The control terminals of our circuit breaker sit in a plastic strip that is screwed to a painted steel hood. The strip's back is open, and the nearest soldered tails inside end 3 mm short of its rear rim. They carry up to 400 V. We need something between strip and hood, so that neither a tail nor a stray strand can reach the steel.

Take the middle of the strip's back as datum. The rim is 270 mm wide and 60 high, with 4 mm corner radii. Two M6 screws pass through strip and hood, 127 mm to each side and 16.5 mm above the middle. The strip may stand up to 1 mm off the hood. It is unscrewed now and then for service. Indoor use, warm air to about 70 °C; 3,000 a year.

Air alone leaves 3 mm between a tail and painted steel, and a loose strand would bridge it. A solid sheet closes the gap whatever the wires do.

I use polyester film 0.5 mm thick. It is stiff enough to handle as a loose sheet, stands the warmth, and takes half of the permitted 1 mm. A steel-rule die cuts outline and holes in one stroke, and costs little at this volume.

The outline repeats the strip's rim, 270 × 60 mm with 4 mm corners, so the film covers the whole open back and doesn't show from the front. Two 7 mm holes pass the M6 screws with 0.5 mm all round. The same screws clamp the film, so it needs no glue and comes away when the strip is taken off.

The part in CadQuery (millimetres):

```python
"""Strip backing. y points up and z = 0 lies on the hood; the middle of the strip's back is at (0, 363, 0.5)."""

import cadquery as cq

SIDES = (-1, 1)
HOOD_Y = (23, 237)
STRIP_BACK = 22.5
STRIP_Z = (333, 393)
STRIP_HALF = 135
STRIP_SCREW_X = 127
STRIP_SCREW_Z = 379.5

# A flat piece on z = 0.
result = (
    cq.Workplane("XY")
    .center(0, sum(STRIP_Z) / 2)
    .rect(2 * STRIP_HALF, STRIP_Z[1] - STRIP_Z[0])
    .extrude(HOOD_Y[0] - STRIP_BACK)
    .edges("|Z")
    .fillet(4)
    .cut(
        cq.Workplane("XY")
        .pushPoints([(s * STRIP_SCREW_X, STRIP_SCREW_Z) for s in SIDES])
        .circle(7 / 2)
        .extrude(HOOD_Y[0] - STRIP_BACK)
    )
)
```
